Landing gear and equipment carrier under a 300 g quadcopter. Datum: floor, centre of craft; x right, y aft, z up, with left and right as seen from the front.
- Frame plate: underside at z = 53.5, M2 bolts at (±21, ±21), 3 mm locating holes at (±16.5, 0), screw heads 1.7 mm tall at (±12.75, ±12.75), (0, ±21) and (24.5, 0).
- Battery: 31 x 58 x 18 mm, 59 g, centred at y = 15.5, slid in from behind under a 2 mm foam pad and held up by a 10 mm strap at y = 25 to 35.
- Forward camera, 46 g: back centred at (0, -21.8, 41.1), facing 12 degrees down. M2 screws 8 mm either side, 7 above, 11 below; 3 mm locating holes 8 mm either side, 2 above. Its lead leaves the back between the centre and 7 below.
- Downward camera: board back at z = 22, centre (-5, 0), holes 23 x 14 mm.
- Right side, computer: holes at y = -6 and 13, z = 7 and 45.
- Left side, regulator: holes at y = -12.5, z = 11 and 22. Its outlet socket, centred at y = 6.5, z = 13, needs a rest behind the board.
- Power plug: screws at (±11, 49.5, 57.75).
- Plugs of 7 x 2.8 mm thread past the battery on the right.
- Lands on hard floors. 20 a year.

So many mountings in different directions call for one printed piece. It is sintered PA12, built on its side so that the legs lie along the layers.

Two legs 2 mm thick stand 45 mm apart over their outsides and carry a shelf. On it, 1.2 mm walls form a pocket 33.5 mm wide and 22.5 mm high, with a flared mouth for the battery. Its front wall ties the shelf to the flange, so the legs can't rack above the shelf.

Two 6 mm ribs lean at 12 degrees to meet the camera, with a channel across them for its lead. A 16 mm wide tail ends in a fork for the power plug. The equipment's screws go into heat-set inserts in 3 mm holes.

Plugs need a way of 3.4 x 9 mm beside the pocket, and only 2.55 mm is free. The right leg is cut back to 1.15 mm there, its weak spot.

The model, in build123d:

```python
"""Underbody."""

import math
from build123d import *

UP = (Align.CENTER, Align.CENTER, Align.MIN)
DOWN = (Align.CENTER, Align.CENTER, Align.MAX)
CUT = Mode.SUBTRACT
PRINTED_CLEAR = 2.4
INSERT_D, INSERT_L, INSERT_HOLE, INSERT_BOSS = 3, 3, 3.6, 6  # 3 is the hole for a heat-set M2 insert, whose larger knurl melts into it
LEAD_IN = 0.3
DECK_Z, PLATE_T = 56, 2.5
STACK_PITCH = 25.5  # M2 controller pattern
BOLT_XY = 21
PEG_X = 16.5
PEG_D = 2.5
PEG_H = 2
UNDER_Z = DECK_Z - PLATE_T
POST_X, POST_Y = 24.5, 21
POST_SEATS = [(0, -POST_Y), (POST_X, 0), (0, POST_Y), (-POST_X, 0)]
BODY_W, BODY_D, LEG_T = 45, 32, 2
FLANGE_W, FLANGE_D, FLANGE_T, FLANGE_R = 51, 47, 3.5, 3
FLANGE_Z = UNDER_Z - FLANGE_T
FLANGE_WINDOW, FLANGE_WINDOW_X = (6, 12), 10.5
WAY, WAY_X = (7, 10), 14.5  # cable notches
HEAD_POCKET_D, HEAD_POCKET_H, STACK_HEAD_D = 6.6, 2.1, 5
SHELF_Z, SHELF_T = 25.5, 2  # the shelf is the floor of the battery's pocket
ROOT_R = 1.5
BOSS_H = 2.4
TAIL_W, POST_DEPTH = 16, 6
CRADLE_T, CRADLE_PLAY, CRADLE_FLARE = 1.2, 1.25, 0.7  # the pocket takes a pack of up to 33.5 x 20.5 under its 2 mm foam pad
DUCT_W, DUCT_H, DUCT_Z = 3.4, 9, 36.5  # between the pocket and the right leg, passes a JST SH plug of 7 x 2.8
PRINT_PLAY = 0.25  # a side
PACK_W = 31
PACK_L = 58
PACK_Y = -13.5
PACK_END_PLAY = 0.5
XT_W = 15.5
XT_H = 8
XT_L = 16
XT_Y = 36
XT_EARS = 28
XT_EAR_T = 2.5
XT_SCREWS = 22
XT_Z = UNDER_Z + XT_H / 2 + PRINT_PLAY
TAIL_END = XT_Y + XT_L - XT_EAR_T
CAMERA_AT, CAMERA_DIP = (0, -21.8, 41.1), 12
CASE_W = 37
CASE_D = 23
MOUNT_X, MOUNT_SCREW_Y, MOUNT_PEG_Y, MOUNT_CHANNEL = 8, (7, -11), 2, (-7, 0)  # four screws and two pegs in the case's back
FLOW_AT = (-5, 0, 22)
FLOW_PITCH = (23, 14)
SIDE_X = BODY_W / 2 + BOSS_H
REG_AT = (-3, 18)
REG_HOLES = [(9.5, -7), (9.5, 4)]
OUTLET_AT = (-12.5, -5)
REG_REST = (3, 6, -10)  # pad behind the outlet: width, height, place
SBC_AT = (6.5, 26)
SBC_PITCH = (19, 38)
SBC_HOLES_X = -3
ON_CAMERA = Pos(*CAMERA_AT) * Rot(90 + CAMERA_DIP, 0, 0)
ON_REGULATOR = Plane((-SIDE_X, *REG_AT), x_dir=(0, -1, 0), z_dir=(-1, 0, 0)).location
ON_COMPUTER = Plane((SIDE_X, *SBC_AT), x_dir=(0, 1, 0), z_dir=(1, 0, 0)).location


def grid(x, y=None):
    """The four corners of a rectangle about the origin."""
    return [(i * x / 2, j * (y or x) / 2) for i in (-1, 1) for j in (-1, 1)]


def computer_holes():
    return [(x + SBC_HOLES_X, y) for x, y in grid(*SBC_PITCH)]


def back_screws():
    return [(side * MOUNT_X, y) for side in (-1, 1) for y in MOUNT_SCREW_Y]


def side_seats():
    """The faces of the bosses that carry the regulator and the computer."""
    return [ON_REGULATOR * Pos(*p) for p in REG_HOLES] + [ON_COMPUTER * Pos(*p) for p in computer_holes()]


def camera_seats():
    return [ON_CAMERA * Pos(*p) for p in back_screws()]


def plug_seats():
    """The faces of the two posts that carry the power plug, z pointing aft."""
    return [Pos(side * XT_SCREWS / 2, TAIL_END, XT_Z) * Rot(-90, 0, 0) for side in (-1, 1)]


inner = BODY_W - 2 * LEG_T
bay_w, bay_y, bay_z = PACK_W + 2 * CRADLE_PLAY, PACK_Y - PACK_END_PLAY, SHELF_Z + SHELF_T
camera_back = lambda z: CAMERA_AT[1] - (z - CAMERA_AT[2]) * math.tan(math.radians(CAMERA_DIP))
aft = (Align.CENTER, Align.MIN, Align.MIN)
with BuildPart() as part:
    # two legs and the shelf between them
    with BuildSketch(Plane.XZ):
        Rectangle(BODY_W, UNDER_Z, align=(Align.CENTER, Align.MIN))
        RectangleRounded(inner, 2 * SHELF_Z, ROOT_R, mode=CUT)
        with Locations((0, bay_z)):
            RectangleRounded(inner, FLANGE_Z - bay_z, ROOT_R / 2, align=(Align.CENTER, Align.MIN), mode=CUT)
    extrude(amount=BODY_D / 2, both=True)
    chamfer(part.edges().group_by(Axis.Z)[0], LEAD_IN)
    # flange and tail, with notches for the cables
    with BuildSketch(Plane.XY.offset(FLANGE_Z)):
        RectangleRounded(FLANGE_W, FLANGE_D, FLANGE_R)
        Rectangle(TAIL_W, TAIL_END, align=(Align.CENTER, Align.MIN))
        with Locations((-WAY_X, -FLANGE_D / 2), (WAY_X, -FLANGE_D / 2)):
            RectangleRounded(*WAY, ROOT_R, mode=CUT)
    extrude(amount=FLANGE_T)
    with BuildSketch(Plane.XY.offset(FLANGE_Z)):
        with Locations((-FLANGE_WINDOW_X, 0), (FLANGE_WINDOW_X, 0)):
            RectangleRounded(*FLANGE_WINDOW, ROOT_R)
        with Locations(*grid(STACK_PITCH)):
            Circle(STACK_HEAD_D / 2)
        with Locations(*grid(2 * BOLT_XY)):
            Circle(PRINTED_CLEAR / 2)
    extrude(amount=FLANGE_T, mode=CUT)
    with Locations(Plane.XY.offset(UNDER_Z)):
        with Locations(*POST_SEATS):
            Cylinder(HEAD_POCKET_D / 2, HEAD_POCKET_H, align=DOWN, mode=CUT)
        with Locations((-PEG_X, 0), (PEG_X, 0)):
            Cylinder(PEG_D / 2, PEG_H, align=UP)
    chamfer(part.edges().group_by(Axis.Z)[-1], LEAD_IN)
    # pocket for the battery's nose, with a flared mouth; its front wall braces the legs
    with Locations((0, bay_y - CRADLE_T, SHELF_Z)):
        Box(bay_w + 2 * CRADLE_T, BODY_D / 2 - bay_y + CRADLE_T, FLANGE_Z - SHELF_Z, align=aft)
    with Locations((0, bay_y, bay_z)):
        Box(bay_w, PACK_L, FLANGE_Z - bay_z, align=aft, mode=CUT)
    for y, flare in ((BODY_D / 2 - 3 * CRADLE_FLARE, 0), (BODY_D / 2, CRADLE_FLARE)):
        with BuildSketch(Plane.XZ.offset(-y)), Locations((0, FLANGE_Z)):
            Rectangle(bay_w + 2 * flare, FLANGE_Z - bay_z + flare, align=(Align.CENTER, Align.MAX))
    loft(mode=CUT)
    # the right leg is relieved beside the pocket, so that the computer's leads go through with their plugs on
    with Locations((bay_w / 2 + CRADLE_T, 0, DUCT_Z)):
        Box(DUCT_W, BODY_D, DUCT_H, align=(Align.MIN, Align.CENTER, Align.CENTER), mode=CUT)
    # two leaning ribs carry the camera, with a channel across them for its lead
    with BuildSketch(Plane.YZ.offset(MOUNT_X), Plane.YZ.offset(-MOUNT_X)):
        Polygon((camera_back(SHELF_Z), SHELF_Z), (bay_y - CRADLE_T, SHELF_Z), (bay_y - CRADLE_T, FLANGE_Z),
                (camera_back(FLANGE_Z), FLANGE_Z), align=None)
    extrude(amount=INSERT_BOSS / 2, both=True)
    low, high = ((ON_CAMERA * Pos(0, y)).position.Z for y in MOUNT_CHANNEL)
    with Locations((0, bay_y - CRADLE_T, low)):
        Box(CASE_W, CASE_D, high - low, align=(Align.CENTER, Align.MAX, Align.MIN), mode=CUT)
    with Locations(ON_CAMERA), Locations((-MOUNT_X, MOUNT_PEG_Y), (MOUNT_X, MOUNT_PEG_Y)):
        Cylinder(PEG_D / 2, PEG_H - LEAD_IN, align=UP)
        with Locations((0, 0, PEG_H - LEAD_IN)):
            Cone(PEG_D / 2, PEG_D / 2 - LEAD_IN, LEAD_IN, align=UP)
    # fork for the power plug, which lifts out with its leads once two screws are out
    with BuildSketch(Plane.XZ.offset(-TAIL_END)):
        with Locations((0, FLANGE_Z)):
            RectangleRounded(XT_EARS, XT_Z + XT_H / 2 - FLANGE_Z, ROOT_R, align=(Align.CENTER, Align.MIN))
        with Locations((0, UNDER_Z)):
            Rectangle(XT_W + 2 * PRINT_PLAY, 2 * XT_H, align=(Align.CENTER, Align.MIN), mode=CUT)
    extrude(amount=POST_DEPTH)
    with Locations(*camera_seats(), *plug_seats()):
        Cylinder(INSERT_D / 2, INSERT_L + 1, align=DOWN, mode=CUT)
    # bosses of the downward camera
    with Locations(FLOW_AT), Locations(*grid(*FLOW_PITCH)):
        Cylinder(INSERT_BOSS / 2, SHELF_Z + SHELF_T / 2 - FLOW_AT[2], align=UP)
        Cylinder(INSERT_D / 2, INSERT_HOLE, align=UP, mode=CUT)
    # bosses of the side boards
    with Locations(*side_seats()):
        Cylinder(INSERT_BOSS / 2, BOSS_H, align=DOWN)
        Cylinder(INSERT_D / 2, INSERT_HOLE, align=DOWN, mode=CUT)
    with Locations(ON_REGULATOR * Pos(REG_REST[2], OUTLET_AT[1])):
        Box(*REG_REST[:2], BOSS_H, align=DOWN)

result = part.part
```
